Two small motors drive the wheels of a toy mouse through spur gears. This is the lower half of their shared gearbox; a cover closes it from above on the plane of the shafts. Datum: that plane, at the toy's middle, on the wheel axis.
- Motors: cans 12 x 10 x 15 mm, 13.95 mm ahead, front faces 17 mm each side, with 4 mm front bosses. Live tags on the rear ends face each other across 3.2 mm.
- Gear pins: 1 x 6 mm, 7.2 mm ahead, from 17.55 mm out.
- Half-axles: head 3.6 x 0.8 mm starting 8 mm out, then 2.5 mm thick, and 2 mm from 20.7 mm out. Wheels start at 24.6 mm.
- Gears up to 11.4 mm across, between 18.25 and 22.9 mm out.
- Cover: a 1.5 mm deck with a window over the tags for the motors' leads, 7.6 mm across and 10.4 mm fore and aft. It has pegs of 1.5 x 2 mm, 4.2 mm behind, and holes for 1.7 x 5 mm tapping screws, 4.5 mm ahead, all 13.6 mm each side.
- The belly is 4.8 mm below the plane and the floor 10 mm; keep 1.5 mm off the floor.
- A wheel may take a sideways knock. Keep hair out.
- 100,000 a year.

All shafts lie on the joint plane, so every seat can be an open half round that a mould draws without slides, and every shaft is laid in from above. ABS, injection moulded with walls of about 1.1 mm, suits that.

- **Motors** lie in cradles with 0.1 mm of play. The seat for the front boss is exactly 4 mm, so the boss sets the first gear centre.
- **Axles** run in bores of 2.6 and 2.1 mm. Each head turns between two ribs with 0.1 mm of float each way, and a strut joins the inner ribs, so a knock on one wheel is braced against the other side.
- **Gears** reach 5.7 mm below the plane, lower than the belly. Closed sumps therefore stand out beneath, each with a small skid 2.6 mm off the floor.
- **Tags** are kept apart by a 1 mm partition that rises 4 mm above the joint.

Two screw pilots and two peg holes, 13.6 mm either side of the middle, fasten and locate the cover.

CAD program (FreeCAD, mm):

```python
"""Gearbox tray. The origin lies on the floor under the wheel axis, 10 mm below the joint plane; +x is the mouse's left, +y runs to its tail."""

import math
import FreeCAD as App
import Part
from FreeCAD import Vector

BELLY_Z = 5.2
RIB = 1
DRAFT = 1
INNER_SCREW = (1.7, 5)
INNER_PILOT = 1.35
POST_D = 3.6
WHEEL_D = 20
AXLE_Z = WHEEL_D / 2
MODULE = 0.3
PINION_TEETH, WHEEL_TEETH, STEP_TEETH, AXLE_TEETH = 9, 36, 12, 36
COMPOUND_Y = -MODULE * (STEP_TEETH + AXLE_TEETH) / 2
MOTOR_Y = COMPOUND_Y - MODULE * (PINION_TEETH + WHEEL_TEETH) / 2
MOTOR_D, MOTOR_FLATS, MOTOR_LENGTH, MOTOR_X = 12, 10, 15, 17  # N20 can
MOTOR_BOSS_D = 4
RUNNING, CRADLE_PLAY, END_FLOAT = 0.1, 0.1, 0.1  # play on a diameter; the axle's float each way
GEAR_ROOM, GEAR_ROOM_R, GEAR_FLOAT = (18.25, 22.9), 6.1, 0.15
GEAR_X = GEAR_ROOM[0] + GEAR_FLOAT
GEAR_PIN, GEAR_PIN_X = (1, 6), 17.55
AXLE_SHANK_D = 2.5
AXLE_D = 2
AXLE_HEAD = (3.6, 0.8)
AXLE_X = 8
CASE_WALL, CASE_DECK = 1.1, 1.5
CASE_X, CASE_R = GEAR_ROOM[1] + 1.2, GEAR_ROOM_R + CASE_WALL
CASE_Y = (MOTOR_Y - MOTOR_D / 2 - 1.25, CASE_R + 0.2)
CASE_BOSS_X, CASE_SCREW_Y, CASE_PEG_Y, CASE_PEG = 13.6, -4.5, 4.2, (1.5, 2)
LUG_X, LUG_Y, LUG_Z = (20.4, CASE_X - 0.1), (-10, -3), 2.6  # the skid under each gear sump
TAG_ROOM, LEAD_WINDOW, PARTITION = 4.4, (7.6, 10.4), (1, 4)  # the partition's thickness, and its height over the shafts
SIDES = (1, -1)


def block(xs, ys, z0, z1, corner=0, lean=DRAFT):
    """A block that has its full size at z0 and narrows with draft toward z1."""
    (x0, x1), (y0, y1) = sorted(xs), sorted(ys)
    height = abs(z1 - z0)
    inset = height * math.tan(math.radians(lean))
    xa, xb, ya, yb = x0 + corner, x1 - corner, y0 + corner, y1 - corner
    along_y = Part.Face(Part.makePolygon([
        Vector(x0, ya, z0), Vector(x1, ya, z0), Vector(x1 - inset, ya, z1), Vector(x0 + inset, ya, z1), Vector(x0, ya, z0),
    ])).extrude(Vector(0, yb - ya, 0))
    along_x = Part.Face(Part.makePolygon([
        Vector(xa, y0, z0), Vector(xa, y1, z0), Vector(xa, y1 - inset, z1), Vector(xa, y0 + inset, z1), Vector(xa, y0, z0),
    ])).extrude(Vector(xb - xa, 0, 0))
    if not corner:
        return along_y.common(along_x)
    # quarter cones round the corners
    low, high = (corner, corner - inset) if z1 > z0 else (corner - inset, corner)
    parts = [along_x]
    for x, y, turn in ((xb, yb, 0), (xa, yb, 90), (xa, ya, 180), (xb, ya, 270)):
        centre = Vector(x, y, min(z0, z1))
        cone = Part.makeCone(low, high, height, centre, Vector(0, 0, 1), 90)
        parts.append(cone.rotated(centre, Vector(0, 0, 1), turn))
    return along_y.multiFuse(parts).removeSplitter()


def about(middle, size):
    return middle - size / 2, middle + size / 2


def rod(xs, y, z, d):
    """A round bar across the mouse."""
    return Part.makeCylinder(d / 2, abs(xs[1] - xs[0]), Vector(min(xs), y, z), Vector(1, 0, 0))


def turned(*profile):
    """A solid of revolution about z from (radius, z) corners."""
    points = [Vector(r, 0, z) for r, z in profile]
    return Part.Face(Part.makePolygon(points + points[:1])).revolve(Vector(0, 0, 0), Vector(0, 0, 1), 360)


def pilot(x, y, mouth, floor, d):
    """A blind hole with a lead-in."""
    deep, r = floor - mouth, d / 2
    way = math.copysign(1, deep)
    return turned((0, -way * 0.1), (r + 0.3, -way * 0.1), (r, way * 0.2), (r, deep), (0, deep)).translated(Vector(x, y, mouth))


def on(side, xs):
    return tuple(side * x for x in xs)


def across(section, xs, way):
    """A section about the shafts' plane, run across the mouse: the half above (1) or below (-1) that plane, with draft on its ends."""
    bar = section.translated(Vector(min(xs) - 1, 0, 0)).extrude(Vector(abs(xs[1] - xs[0]) + 2, 0, 0))
    return bar.common(block(xs, (-30, 15), AXLE_Z, AXLE_Z + way * (CASE_R + 0.5)))


def at(y, z):
    """A point of a section, with z from the shafts' plane."""
    return Vector(0, y, AXLE_Z + z)


def line(a, b):
    return Part.LineSegment(a, b).toShape()


def arc(a, b, c):
    return Part.Arc(a, b, c).toShape()


def motor_section(wall):
    r, h = MOTOR_D / 2 + wall, MOTOR_FLATS / 2 + wall
    w = math.sqrt(r ** 2 - h ** 2)
    return Part.Face(Part.Wire([
        line(at(MOTOR_Y - w, h), at(MOTOR_Y + w, h)),
        arc(at(MOTOR_Y + w, h), at(MOTOR_Y + r, 0), at(MOTOR_Y + w, -h)),
        line(at(MOTOR_Y + w, -h), at(MOTOR_Y - w, -h)),
        arc(at(MOTOR_Y - w, -h), at(MOTOR_Y - r, 0), at(MOTOR_Y - w, h)),
    ]))


def gear_section(wall):
    r, h = GEAR_ROOM_R + wall, 2.6 + wall
    meet = COMPOUND_Y - math.sqrt(r ** 2 - h ** 2)  # where the pinion's slot runs into the gears' slot
    middle = (math.pi / 2 + math.pi - math.asin(h / r)) / 2
    my, mz = COMPOUND_Y + r * math.cos(middle), r * math.sin(middle)
    return Part.Face(Part.Wire([
        line(at(MOTOR_Y, h), at(meet, h)),
        arc(at(meet, h), at(my, mz), at(COMPOUND_Y, r)),
        line(at(COMPOUND_Y, r), at(0, r)),
        arc(at(0, r), at(r, 0), at(0, -r)),
        line(at(0, -r), at(COMPOUND_Y, -r)),
        arc(at(COMPOUND_Y, -r), at(my, -mz), at(meet, -h)),
        line(at(meet, -h), at(MOTOR_Y, -h)),
        arc(at(MOTOR_Y, -h), at(MOTOR_Y - h, 0), at(MOTOR_Y, h)),
    ]))


def case_outside(way):
    """Tray (-1) or cover (1) before it is hollowed. The tray's gear sumps stand below the belly."""
    case = block(about(0, 2 * CASE_X), CASE_Y, AXLE_Z, AXLE_Z + CASE_DECK if way > 0 else BELLY_Z, 1.4)
    case = case.fuse(across(motor_section(CASE_WALL), about(0, 2 * GEAR_ROOM[0]), way))
    for side in SIDES:
        case = case.fuse(across(gear_section(CASE_WALL), on(side, (GEAR_ROOM[0] - CASE_WALL, CASE_X)), way))
        if way < 0:
            case = case.fuse(block(on(side, LUG_X), LUG_Y, BELLY_Z + 0.5, LUG_Z, 0.8, 2))
    return case.removeSplitter()


def case_rooms(way):
    """Cradles, gear rooms and bearings, which are alike in tray and cover"""
    rooms = [block(about(0, TAG_ROOM), about(MOTOR_Y, LEAD_WINDOW[1]), AXLE_Z, AXLE_Z + way * 3.4)]
    pin = GEAR_PIN_X - 0.05, GEAR_PIN_X + GEAR_PIN[1] + 0.05
    for side in SIDES:
        rooms += [across(motor_section(CRADLE_PLAY / 2), on(side, (MOTOR_X - MOTOR_LENGTH - 0.1, MOTOR_X + 0.1)), way), across(gear_section(0), on(side, GEAR_ROOM), way),
                  rod(on(side, (MOTOR_X - 1, GEAR_X + 1)), MOTOR_Y, AXLE_Z, MOTOR_BOSS_D),  # grips the motor's boss, and so holds the first centres
                  rod(on(side, pin), COMPOUND_Y, AXLE_Z, GEAR_PIN[0]),
                  block(on(side, (pin[0] - 0.2, pin[1] + 0.1)), about(COMPOUND_Y, GEAR_PIN[0] + 0.25), AXLE_Z, AXLE_Z + way * 0.2, lean=45),  # lead-in for the pin
                  rod(on(side, about(AXLE_X + AXLE_HEAD[1] / 2, AXLE_HEAD[1] + 2 * END_FLOAT)), 0, AXLE_Z, AXLE_HEAD[0] + 0.4),
                  rod(on(side, (AXLE_X, GEAR_X)), 0, AXLE_Z, AXLE_SHANK_D + RUNNING), rod(on(side, (GEAR_X, CASE_X + 1)), 0, AXLE_Z, AXLE_D + RUNNING),
                  rod(on(side, (AXLE_X + 2.5, GEAR_X + 1)), 0, AXLE_Z, AXLE_SHANK_D + 0.5)]
    return rooms


floor, front, rear = BELLY_Z + CASE_WALL, MOTOR_Y + MOTOR_D / 2 + CASE_WALL, CASE_Y[1] - CASE_WALL
tray = case_outside(-1)
tray = tray.cut(block(about(0, 2 * (GEAR_ROOM[0] - CASE_WALL)), (front, rear), AXLE_Z, floor, 0.6))
tray = tray.fuse(block(about(0, 2 * (AXLE_X - 1)), about(0, RIB + 0.2), floor - 0.1, AXLE_Z))  # strut that takes a knock on either wheel
for side in SIDES:
    for ribs in ((AXLE_X - 1.3, AXLE_X), (AXLE_X + AXLE_HEAD[1], AXLE_X + 2.3)):  # the axle's head runs between them
        tray = tray.fuse(block(on(side, ribs), about(0, 6), floor - 0.1, AXLE_Z))
    for y, wall in ((CASE_SCREW_Y, front), (CASE_PEG_Y, rear)):
        tray = tray.fuse(block(about(side * CASE_BOSS_X, POST_D), (y - math.copysign(POST_D / 2, y), wall + math.copysign(0.9, y)), floor - 0.1, AXLE_Z, 0.8))
    tray = tray.removeSplitter()
    tray = tray.cut(pilot(side * CASE_BOSS_X, CASE_SCREW_Y, AXLE_Z, AXLE_Z + CASE_DECK - INNER_SCREW[1] - 0.5, INNER_PILOT))
    tray = tray.cut(pilot(side * CASE_BOSS_X, CASE_PEG_Y, AXLE_Z, floor, CASE_PEG[0] + 0.15))
    tray = tray.cut(block(on(side, GEAR_ROOM), (CASE_Y[0] + CASE_WALL, MOTOR_Y - 3.7), AXLE_Z, floor, 0.5))  # cores the corner out
for room in case_rooms(-1):
    tray = tray.cut(room)
tray = tray.removeSplitter()
tray = tray.fuse(block(about(0, PARTITION[0] + 0.1), about(MOTOR_Y, LEAD_WINDOW[1] + 1), floor, AXLE_Z, lean=0.5))  # parts the two motors' tags and solder
tray = tray.fuse(block(about(0, PARTITION[0]), about(MOTOR_Y, LEAD_WINDOW[1] - 0.8), AXLE_Z, AXLE_Z + PARTITION[1], lean=0.5))

result = tray.removeSplitter()
Part.show(result)
```
